Inside the slab of a linear motor, this piece carries magnetic flux from a row of magnets below to a row above, each 20 mm wide and passing 1 mm away. The slab is 18 mm thick; its top 2 mm is an insulating deck with a 21 x 3.3 mm slot, its corners rounded to 1 mm, for each piece, and the piece must end flush with both faces, because its ends set the air gaps. Some pieces stand in a coil with a 22.3 x 3.3 mm bore; flux peaks at about 0.1 mWb and reverses with an 18 mm period at up to 2 m/s, the surroundings can reach 165 °C, resin later fills the space around it, and 30,000 are needed a year.

At 2 m/s the flux alternates at 2/0.018 = 111 Hz, and solid steel would heat up and drag. I press the tooth from insulated iron powder, which carries hardly any eddy currents, and cure it. Thirty thousand a year pay for the die.

It is pressed flat, through its 3 mm thickness, so the die forms the whole outline. The area is 390 mm², and 700 MPa needs 273 kN, a small press. Corners have a 0.2 mm radius.

The body is 22 mm wide and 16 mm high; the tip narrows to 19 mm and goes on to 18 mm. That leaves a 1.5 mm shoulder on each side, which cannot pass the 21 mm slot and stops under the deck. The shoulders thus set the height without a fixture for each tooth. With a tip as wide as the magnets, 20 mm, they would miss by 0.1 mm: the 0.2 mm radius at the foot of the tip meets the slot's 1 mm corners first, and the tooth ends 0.1 mm too low at both faces. At 19 mm the foot reaches 9.7 mm from the middle. That is √(0.2² + 0.85²) = 0.87 mm from the centre of the slot's corner, so it clears by 0.13 mm.

The body carries 0.1 mWb/66 mm² = 1.5 T and the tip 0.1 mWb/57 mm² = 1.75 T, though over only 2 mm of height. That is close to saturation, so neither should be narrower.

The part in CadQuery (millimetres):

```python
"""Tooth. Pressed from insulated iron powder, which carries hardly any eddy currents; the tip goes through the deck, and the shoulders stop under it.

Drawn lying flat: Y is the height above the slab's underside, and Z the thickness. The Z_ sizes are heights in the motor, from the floor.
"""

import cadquery as cq

Z_UNDER = 36
Z_TOP = 54
Z_DECK = 52
TOOTH_T = 3
TOOTH_WIDTH = 19  # lets the radius at the tip's foot clear the round corners of the deck's slot
TOOTH_CORNER = 0.2
TOOTH_BODY = 22  # wider than the deck's slot, so that its shoulders set the tooth's height

tip = cq.Workplane("XY").box(TOOTH_WIDTH, Z_TOP - Z_UNDER, TOOTH_T, centered=(True, False, False))

tooth = (
    cq.Workplane("XY")
    .box(TOOTH_BODY, Z_DECK - Z_UNDER, TOOTH_T, centered=(True, False, False))
    .union(tip)
    .edges("|Z")
    .fillet(TOOTH_CORNER)
)

result = tooth
```
